An underwater thruster drives its propeller through a magnetic coupling. This shaft joins the motor's rotor to the coupling's driving half, inside a dry, sealed bay. Distances run forward from the rear face of the rear bearing.

- Two 686 bearings (6 x 13 x 5 mm, inner ring 8.2 mm outside) sit at 0 to 5 mm and at 34 to 39 mm. Both inner rings are pressed on with 0.006 mm of interference.
- The rotor cup, bored 5.98 mm, sits at 29.5 to 34 mm and must be stopped from moving back.
- The coupling cup, with the same bore, sits at 39 to 43.5 mm.
- From 0 to 27 mm the shaft runs inside a fixed 13 mm bore.
- It turns at 3,200 rpm, both ways. Torque is 0.45 N m, 0.8 N m at peak, and the coupling slips at 1.3 N m.
- 900 are needed a year.

Three pressed pieces sit in a row at the front, so they share one journal, 14 mm long. At 6.006 mm it gives the bearing its 0.006 mm of interference and the two cups 0.026 mm.

All the torque passes within this length. At the slip torque the stress is 16 x 1,300 / (π x 6³) = 31 MPa, so 6 mm is ample.

Between the journals the body is 8 mm across, from 5 to 29.5 mm. Its ends are the stops for the rear bearing and the rotor cup. Since 8 mm is less than the inner ring's 8.2 mm, the shoulder never touches the outer ring, and it leaves 2.5 mm all round in the fixed bore.

The shaft is turned from stainless 420 bar with stock on both journals, hardened, and then ground, which holds the microns that the fits ask for. Chamfers of 0.4 mm lead the pressed pieces on.

A grinding wheel can't leave a sharp corner where a journal meets its shoulder: its edge makes a radius of some 0.2 mm there, and the rotor cup, whose bore has no chamfer at that end, would stop on the radius, up to 0.2 mm short of its shoulder. So each journal has a relief groove at its shoulder, 0.8 mm wide and 0.2 mm deeper than the ground surface, turned before hardening. Its bottom corners are rounded to 0.1 mm, so that hardening starts no crack in them. The grooves take 0.8 mm from the seats of the rear bearing and the rotor cup. Both lie behind the length that carries the torque, so the 31 MPa stands.

The part in build123d (millimetres):

```python
"""Motor shaft. It lies along z, with forward toward +z; the rear face of the rear bearing is at z = -136."""

import math
from collections import namedtuple
from build123d import *

CUP_FLOOR = 1.5
CUP_HUB = 3
MOTOR_SHAFT_R = 3
MOTOR_SHAFT_BODY_R = 4
BEARING_W = 5
BACK_BEARING_Z = -136
FRONT_BEARING_Z = -102
Via = namedtuple("Via", "x y")  # a point that an arc between its two neighbours passes through


def outline(points, plane=Plane.XY):
    """A face through corners (x, y). A third number rounds the corner, or chamfers it if negative."""
    path = []
    for k, point in enumerate(points):
        here = Vector(*point[:2])
        if len(point) == 2:
            path.append((here, isinstance(point, Via)))
            continue
        back, on = ((Vector(*points[(k + step) % len(points)][:2]) - here).normalized() for step in (-1, 1))
        half = math.radians(back.get_angle(on)) / 2
        leg = point[2] / math.tan(half) if point[2] > 0 else -point[2]
        crown = [(here + (back + on).normalized() * point[2] * (1 / math.sin(half) - 1), True)] if point[2] > 0 else []
        path += [(here + back * leg, False), *crown, (here + on * leg, False)]
    path = [(plane.from_local_coords(at), via) for at, via in path]
    edges = []
    for k, (at, via) in enumerate(path):
        (after, arc), beyond = path[(k + 1) % len(path)], path[(k + 2) % len(path)][0]
        if not via and (after - at).length > 1e-6:
            edges.append(Edge.make_three_point_arc(at, after, beyond) if arc else Edge.make_line(at, after))
    return Face(Wire(edges))


def half_section(*points):
    """The half section (r, z) of a piece that is turned about z."""
    return outline(points, Plane.XZ)


MOTOR_CUP_Z = FRONT_BEARING_Z - CUP_HUB
DRIVE_CUP_Z = FRONT_BEARING_Z + BEARING_W + CUP_HUB
JOURNAL_R = MOTOR_SHAFT_R + 0.003
RELIEF_R, RELIEF_W, RELIEF_BLEND = JOURNAL_R - 0.2, 0.8, 0.1  # the groove at each shoulder, where the grinding wheel runs out; turned before hardening

back, collar, end = BACK_BEARING_Z + BEARING_W, MOTOR_CUP_Z - CUP_FLOOR, DRIVE_CUP_Z + CUP_FLOOR
with BuildPart() as part:
    revolve(half_section((0, BACK_BEARING_Z), (JOURNAL_R, BACK_BEARING_Z, -0.4), (JOURNAL_R, back - RELIEF_W),
                         (RELIEF_R, back - RELIEF_W, RELIEF_BLEND), (RELIEF_R, back, RELIEF_BLEND), (MOTOR_SHAFT_BODY_R, back), (MOTOR_SHAFT_BODY_R, collar),
                         (RELIEF_R, collar, RELIEF_BLEND), (RELIEF_R, collar + RELIEF_W, RELIEF_BLEND), (JOURNAL_R, collar + RELIEF_W),
                         (JOURNAL_R, end, -0.4), (0, end)), Axis.Z)

result = part.part
```
